The right skirt of a rotary mower's deck. Datum: blade axis (y forward, x right) and cutting plane (z up).

- Blade circle: 500 mm.
- Deck top: 3 mm sheet, upper face at z 60 from y 338 to -272, sloping to z 32 at y 423 and z 28 at y -348. The skirt is welded along its edge.
- A gearbox stands at x 242 and beyond, y -302 to -172, and comes down to z 36 when the deck is fully raised.
- A frame member crosses at y -347 to -317. Its underside is then at z 56.5. The skirt must meet it 3 to 4 mm above that position, as the deck's upper stop, with up to 720 N.
- An 8 mm rod at (y 406, z 20) and an M8 bolt at (y -340, z 10) pass through; the bolt brings 435 N forwards.
- Lowest cut: 20 mm above the ground.
- 300 a year.

The skirt must guard the blade, pass the gearbox and act as a stop, and one 3 mm plate does all three. It is laser cut from S235, folded twice and welded to the deck's top.

Its inner face lies at x 260, 10 mm outside the blade's circle. Between y -102 and -167 it steps in to 233, which leaves 6 mm to the gearbox. The blade's circle has already curved away there. Both bends are only about 23 degrees, so such a long blank folds easily.

The lower edge is level and 14 mm below the cutting plane. It hides the blade's edge and still clears the ground by 6 mm at the lowest cut. At the tail the upper edge runs level at z 53 and rises above the sloping top sheet. It therefore meets the frame member first, 3.5 mm above the working range. The holes for rod and bolt are 8.4 mm.

The model, in CadQuery:

```python
"""Right deck side. Its level tail is the deck's upper stop. Here the blade's axis lies at x 0, y -38, and the cutting plane at z 164."""

import math
import cadquery as cq

EDGE_BREAK = 0.3  # blanks and tubes that are too long for the tumbler are brushed by hand
FRAME_X = 302  # inner face of a side plate
REAR_H = 40
CUT_HEIGHT = 164
DECK_T, DECK_TOP, DECK_SKIRT = 3, CUT_HEIGHT + 60, CUT_HEIGHT - 14
DECK_HALF, DECK_TAIL, DECK_TAPER = 260, 233, (-140, -205)
DECK_LINE = [(385, 196), (300, DECK_TOP), (-310, DECK_TOP), (-386, 192)]
STOP_CUT = 205  # the cutting height at which a deck that the ground lifts meets the rear member
FLAP_ROD = (368, 184)
CURTAIN_BOLT = (-378, 174)
BOX_FLOOR = 298


def outline(plane, height, *corners):
    """A prism on a plane through corners (x, y) or (x, y, fillet radius)."""
    body = cq.Workplane(plane).polyline([c[:2] for c in corners]).close().extrude(height)
    for corner in corners:
        if len(corner) > 2:
            middle = body.plane.toWorldCoords((corner[0], corner[1], height / 2)).toTuple()
            body = body.edges(cq.selectors.NearestToPointSelector(middle)).fillet(corner[2])
    return body


DECK_EDGE = [(DECK_HALF, 400), (DECK_HALF, DECK_TAPER[0]), (DECK_TAIL, DECK_TAPER[1]), (DECK_TAIL, -400)]  # it narrows between the gearboxes

(nose, nose_z), fore, aft, (tail, tail_z) = DECK_LINE
stop_z = BOX_FLOOR - REAR_H - (STOP_CUT - CUT_HEIGHT)
stop_y = tail + (aft[0] - tail) * (stop_z - tail_z) / (aft[1] - tail_z)

# the section of bent sheet: the inner face follows DECK_EDGE, and the metal lies outside it
bend = math.atan2(DECK_HALF - DECK_TAIL, DECK_TAPER[0] - DECK_TAPER[1])
lean = DECK_T * math.tan(bend / 2)
sheet = outline(
    "XY",
    DECK_TOP + 5,
    DECK_EDGE[0],
    (*DECK_EDGE[1], DECK_T),
    (*DECK_EDGE[2], 2 * DECK_T),
    DECK_EDGE[3],
    (DECK_TAIL + DECK_T, -400),
    (DECK_TAIL + DECK_T, DECK_TAPER[1] - lean, DECK_T),
    (DECK_HALF + DECK_T, DECK_TAPER[0] - lean, 2 * DECK_T),
    (DECK_HALF + DECK_T, 400),
)

profile = outline(
    "YZ",
    FRAME_X,
    (nose, nose_z, 4),
    fore,
    aft,
    (stop_y, stop_z),
    (tail - 4, stop_z, 4),
    (tail - 4, DECK_SKIRT, 10),
    (nose - 25, DECK_SKIRT, 15),
    (nose, DECK_SKIRT + 18, 10),
)

# the edge breaks run on round the bends, so no edge needs to be picked there
skirt = (
    sheet.intersect(profile)
    .edges("not |X")
    .filter(lambda e: not DECK_TAPER[1] - 5 < e.Center().y < DECK_TAPER[0] + 5)
    .chamfer(EDGE_BREAK)
)

holes = cq.Workplane("YZ").pushPoints([FLAP_ROD, CURTAIN_BOLT]).circle(8.4 / 2).extrude(FRAME_X)

result = skirt.cut(holes)
```
